- Throttles the air that leaves one chamber of a cylinder, from fully shut to at least 1 mm². Two per cylinder, 4,000 a year.
- Datum: the edge of the seat, a bore of 1.7 mm; plus is outward. Positions are for the shut needle.
- Chamber: 5 mm bore from -0.8 to 4.5 mm. Cross holes open into it up to 1.2 mm, and no seal may run over them.
- O-ring: 3.6 x 0.8 mm.
- Guide: M4 x 0.25 thread from 5.1 to 9.7 mm, pressed in together with the needle. A lock nut lies on it, up to 11.7 mm.
- Knob: 2.5 mm bore, 2.7 mm long, fitted last.
- Travel 2 mm in eight turns. At 0.7 MPa the needle must not fly out, even if someone keeps unscrewing it.

Fine metering comes from a slender cone. Mine grows by 0.25 mm in diameter per millimetre and is 1.7 mm across at the seat's edge when shut. Lifted 2 mm, it is 1.2 mm across there, which opens 1.1 mm².

Safety decides the rest. A collar of 4.92 mm, wider than the guide's thread, sits below the guide, so the needle goes in from below and can't come out at the top. Wide open, the collar meets the guide on 6 mm²; air pushes with only 14 N.

The collar also carries the O-ring. Its groove starts 1.3 mm above the seat, just past the cross holes, and moves away from them as the needle opens.

It is turned from brass. The cone is cut with the needle gripped on its thread, so that it runs true as it turns. The thread reaches 12.1 mm, above the lock nut, and ends in a knurled pin, 2.56 mm across, for the pressed knob.

CAD program (CadQuery, mm):

```python
"""Needle."""

import cadquery as cq

BODY_D = 17.2
EDGE = 0.3
SMALL_EDGE = 0.2
M4_FINE = (4, 0.25)
VALVE_TOP = 16.5
VALVE_BORE = 5
GUIDE_L = 3.9
SEAT_Z = 7.5
NEEDLE_TRAVEL = 2
NEEDLE_TIP = (1.1, -2.4)
NEEDLE_CONE = (1.9, 0.8)
NEEDLE_COLLAR_D, NEEDLE_COLLAR_TOP = VALVE_BORE - 0.08, VALVE_TOP - GUIDE_L - NEEDLE_TRAVEL - SEAT_Z
NEEDLE_GROOVE_D = 3.7
NEEDLE_GROOVE_Z = 1.3
NEEDLE_GROOVE_W = 1.1
NEEDLE_RELIEF_D, NEEDLE_RELIEF_W = 3.6, 0.9
KNOB_Z = 12.1
KNOB_L = 2.7
KNOB_BORE = 2.5
KNOB_TIGHT = 0.06


def half_section(corners):
    """The half section of a round piece, from its corners as (diameter, z)."""
    return cq.Workplane("XZ").polyline([(d / 2, z) for d, z in corners]).close()


def solid_section(outline):
    return half_section([(0, outline[0][1]), *outline, (0, outline[-1][1])])


def groove(root_d, z0, width):
    section = half_section([(root_d, z0), (2 * BODY_D, z0), (2 * BODY_D, z0 + width), (root_d, z0 + width)])
    return section.revolve(360, (0, 0, 0), (0, 1, 0))


NEEDLE_POINT = [NEEDLE_TIP, NEEDLE_CONE, (NEEDLE_COLLAR_D - 2 * SMALL_EDGE, NEEDLE_CONE[1]), (NEEDLE_COLLAR_D, NEEDLE_CONE[1] + SMALL_EDGE)]
NEEDLE_SHANK = [(NEEDLE_COLLAR_D, NEEDLE_COLLAR_TOP), (M4_FINE[0], NEEDLE_COLLAR_TOP), (M4_FINE[0], KNOB_Z - SMALL_EDGE), (M4_FINE[0] - 2 * SMALL_EDGE, KNOB_Z),
                (KNOB_BORE + KNOB_TIGHT, KNOB_Z), (KNOB_BORE + KNOB_TIGHT, KNOB_Z + KNOB_L - EDGE), (KNOB_BORE - 2 * SMALL_EDGE, KNOB_Z + KNOB_L)]

needle = (
    solid_section(NEEDLE_POINT + NEEDLE_SHANK)
    .revolve(360, (0, 0, 0), (0, 1, 0))
    .cut(groove(NEEDLE_GROOVE_D, NEEDLE_GROOVE_Z, NEEDLE_GROOVE_W))
    .cut(groove(NEEDLE_RELIEF_D, NEEDLE_COLLAR_TOP, NEEDLE_RELIEF_W))
)

result = needle
```
